At the end of a robot's forearm, a flat reducer must be held square to a side plate. Take z forward along the reducer's axis from its mounting face, and x toward the plate.

The reducer's 49 mm body enters forward by 6.5 mm, and four M3 screws at (±20.5, ±20.5) reach 7 mm past the face. Its 50 mm square flange and the motor's adapter lie behind, back to z = −18. The next link turns at z = 7.5. The forearm plate is 55 mm wide, with its inner face at x = 35. M4 screws come through it at y ±21, z −14 and −5, and reach 8.5 mm beyond that face; 3 mm dowels locate it at y ±9, z −9.5. A 3 mm setting pin passes at (15.5, 23).

The joint turns with 3.3 N·m at peak, and about 2.5 N·m of bending hangs ahead of it. 200 a year.

Two faces at right angles, both fitted to other parts, suggest a solid angle milled from 6061. The bore and the dowel face can then be cut true to each other.

The seat across the reducer is 7 mm thick: it takes the full 7 mm of the M3 screws and stays 0.5 mm behind the turning link. It is 55 mm wide, like the forearm, so 3 mm remain beside the 49 mm bore, and the screws sit in the corners where there is more metal. The two free corners are clipped by 5 mm.

The flange against the forearm runs from x = 26 to 35. Its inner face clears the 50 mm adapter by 1 mm, and its 9 mm hold the M4 screws' 8.5 mm. It reaches back to z = −19, far enough for two rows of screws. At peak, the joint's torque pulls the screw pairs with 3.3 / 0.042 = 79 N. Both dowels are pressed into reamed holes 5 mm deep.

The part in CadQuery (millimetres):

```python
"""Roll mount. Here z counts from the elbow's axis: the reducer's mounting face is at z = 179."""

import cadquery as cq

LEAD = 0.5


def both(a, b):
    return [(-a, b), (a, b)]


FORE_X, FORE_WIDTH, FORE_TIP = (35, 47), 55, 186
MOUNT_FLANGE = (26, 160)  # its inner face and rear end
MOUNT_HOLES = both(21, 165) + both(21, 174)
MOUNT_DOWELS = both(9, 169.5)
ROLL_ORIGIN = (15.5, 23)  # a 3 mm pin through the next link and the mount sets the joint to zero
SMALL_BODY = 49
SMALL_BOLTS = (58, 4, 45)  # circle, count and first angle
SEAT_THICK = 7
SEAT_CLIP = 5

half, back = FORE_WIDTH / 2, FORE_TIP - SEAT_THICK

# The seat plate and the flange behind it
mount = (
    cq.Workplane("XY", origin=(0, 0, back))
    .polyline([(FORE_X[0], -half), (FORE_X[0], half), (SEAT_CLIP - half, half), (-half, half - SEAT_CLIP),
               (-half, SEAT_CLIP - half), (SEAT_CLIP - half, -half)])
    .close()
    .extrude(SEAT_THICK)
    .union(
        cq.Workplane("XY", origin=(MOUNT_FLANGE[0], 0, MOUNT_FLANGE[1]))
        .box(FORE_X[0] - MOUNT_FLANGE[0], FORE_WIDTH, back - MOUNT_FLANGE[1], centered=(False, True, False))
    )
    .faces(">Z").edges().chamfer(LEAD)
)

# What holds a size 8 unit: its pilot bore and four M3
circle, count, first = SMALL_BOLTS
mount = (
    mount.copyWorkplane(cq.Workplane("XY", origin=(0, 0, FORE_TIP)))
    .pushPoints([(0, 0)]).hole(SMALL_BODY)
    .edges(cq.selectors.RadiusNthSelector(-1)).edges("<Z").chamfer(LEAD)  # a lead-in at its mouth
    .copyWorkplane(cq.Workplane("XY", origin=(0, 0, FORE_TIP)))
    .polarArray(circle / 2, first, 360, count).hole(3)
    .pushPoints([ROLL_ORIGIN]).hole(3)
)

# Screw holes and blind dowel holes, H7; the dowels' pilot is drilled a little further
mount = (
    mount.copyWorkplane(cq.Workplane("YZ", origin=(FORE_X[0], 0, 0)))
    .pushPoints(MOUNT_HOLES).hole(4)
    .pushPoints(MOUNT_DOWELS).hole(3, 5)
    .pushPoints(MOUNT_DOWELS).hole(3 - 0.2, 5 + 1)
)

result = mount
```
